- Houses a drone's survey computer on one landing leg.
- Datum: axis of the leg's 22 mm tube; x away from it, y across, z up the leg. The tube is free from z = 34 to 224.
- Two half-round clamps, 12 wide, at z = 120 and 202, close round the tube's far side. Each has 2.9 mm screws at y = ±16 and ends 0.5 short of the tube's axis.
- Circuit board 68 x 88 x 1.6, with holes for 2.2 mm screws at ±30 and ±40 from its middle.
- Six M8 panel sockets with an M10 thread, reaching 8 inward, nuts 12 across flats. Cables come from above, from below and from one side.
- A flat lid closes the side away from the leg, on a foam strip 1.4 wide that is pressed from 1.5 to 1.
- Rain, spray, 3 g landings. 40 a year.

A box with six socket holes on three sides, and saddles on its back, comes out of the powder in one piece; PA12 also needs no tool for 40 a year.

The case is 84 x 112 mm and 32 mm deep, with 2 mm walls. Inside the top wall the sockets end about 4 mm short of the board's edge. The board stands on posts 5 mm above the back wall. Three 10.2 mm socket holes face up, two sideways and one down.

Two saddles with half bores lie against the tube. They stop 0.5 mm short of its axis, as the clamps do, so a 1 mm gap remains and the screws really squeeze the tube.

The rim is 1 mm lower than the four lid posts. The lid therefore lands on the posts, and they set the foam's squeeze, however hard the screws are turned.

The foam does not seal the lid screws. They stand 3.6 mm inside the strip's inner edge, so under dry heads rain would creep through the lid's 2.6 mm holes and into the case. Each of the four is therefore set with neutral-cure silicone under its head, which spares the electronics the acid of the common kind. Whenever the lid has been off, the screws need fresh silicone.

The part in FreeCAD (millimetres):

```python
"""Logger case."""

import FreeCAD as App
import Part
from FreeCAD import Vector

PILOT = {2.2: 1.7, 2.9: 2.3}  # thread-forming screws in nylon
SIDES = (1, -1)
WALL = 2
GASKET_T = 1
LOGGER_BOARD = (68, 88, 3, 2.7, [(s * 30, t * 40) for s in SIDES for t in SIDES])
LEG_TUBE = 22
LOGGER_X = (16, 48)
LOGGER_W = 84
LOGGER_Z = (105, 217)
LOGGER_MID = sum(LOGGER_Z) / 2
LOGGER_CLAMPS, LOGGER_CLAMP_Y, LOGGER_BOARD_X = (120, 202), 16, 23
LID_SCREWS = [(s * 37, t * 51) for s in SIDES for t in SIDES]  # inside the foam strip, so their heads are set in silicone

# each port: its centre on the outer face, and the way it looks
LOGGER_PORTS = [(Vector(27, y, LOGGER_Z[1]), Vector(0, 0, 1)) for y in (-22, 0, 22)]
LOGGER_PORTS += [(Vector(32, LOGGER_W / 2, z), Vector(0, 1, 0)) for z in (162, 137)]
LOGGER_PORTS += [(Vector(27, -20, LOGGER_Z[0]), Vector(0, 0, -1))]


def cylinder(a, b, d):
    axis = b - a
    return Part.makeCylinder(d / 2, axis.Length, a, axis)


def rounded(w, h, r, start, end):
    """A block from x = start to end, centred on the case, with its edges along x rounded."""
    box = Part.makeBox(end - start, w, h, Vector(start, -w / 2, LOGGER_MID - h / 2))
    edges = [e for e in box.Edges if e.BoundBox.XLength > (end - start) / 2 and e.BoundBox.YLength < 0.01 and e.BoundBox.ZLength < 0.01]
    return box.makeFillet(r, edges)


back, front = LOGGER_X
h = LOGGER_Z[1] - LOGGER_Z[0]
rim = front - GASKET_T  # the posts set the squeeze of the gasket
case = rounded(LOGGER_W, h, 4, back, rim)
case = case.cut(rounded(LOGGER_W - 2 * WALL, h - 2 * WALL, 2, back + WALL, front))

posts, holes = [], []
for y, z in LID_SCREWS:
    z += LOGGER_MID
    posts.append(cylinder(Vector(back + 1, y, z), Vector(rim, y, z), 7))
    posts.append(cylinder(Vector(rim, y, z), Vector(front, y, z), 5))
    holes.append(cylinder(Vector(front - 7, y, z), Vector(front, y, z), PILOT[2.2]))

for y, z in LOGGER_BOARD[4]:
    z += LOGGER_MID
    posts.append(cylinder(Vector(back + 1, y, z), Vector(LOGGER_BOARD_X, y, z), 5.5))
    holes.append(cylinder(Vector(back + 1.4, y, z), Vector(LOGGER_BOARD_X, y, z), PILOT[2.2]))

clamps = []
for z in LOGGER_CLAMPS:
    width = 2 * LOGGER_CLAMP_Y + 9
    clamps.append(Part.makeBox(back, width, 12, Vector(0.5, -width / 2, z - 6)))
    holes.append(cylinder(Vector(0, 0, z - 6), Vector(0, 0, z + 6), LEG_TUBE))
    for s in SIDES:
        holes.append(cylinder(Vector(0, s * LOGGER_CLAMP_Y, z), Vector(10, s * LOGGER_CLAMP_Y, z), PILOT[2.9]))

for point, way in LOGGER_PORTS:
    holes.append(cylinder(point - way * WALL, point, 10.2))  # M8 panel sockets

case = case.multiFuse(posts + clamps).removeSplitter()
result = case.cut(holes).removeSplitter()
Part.show(result)
```
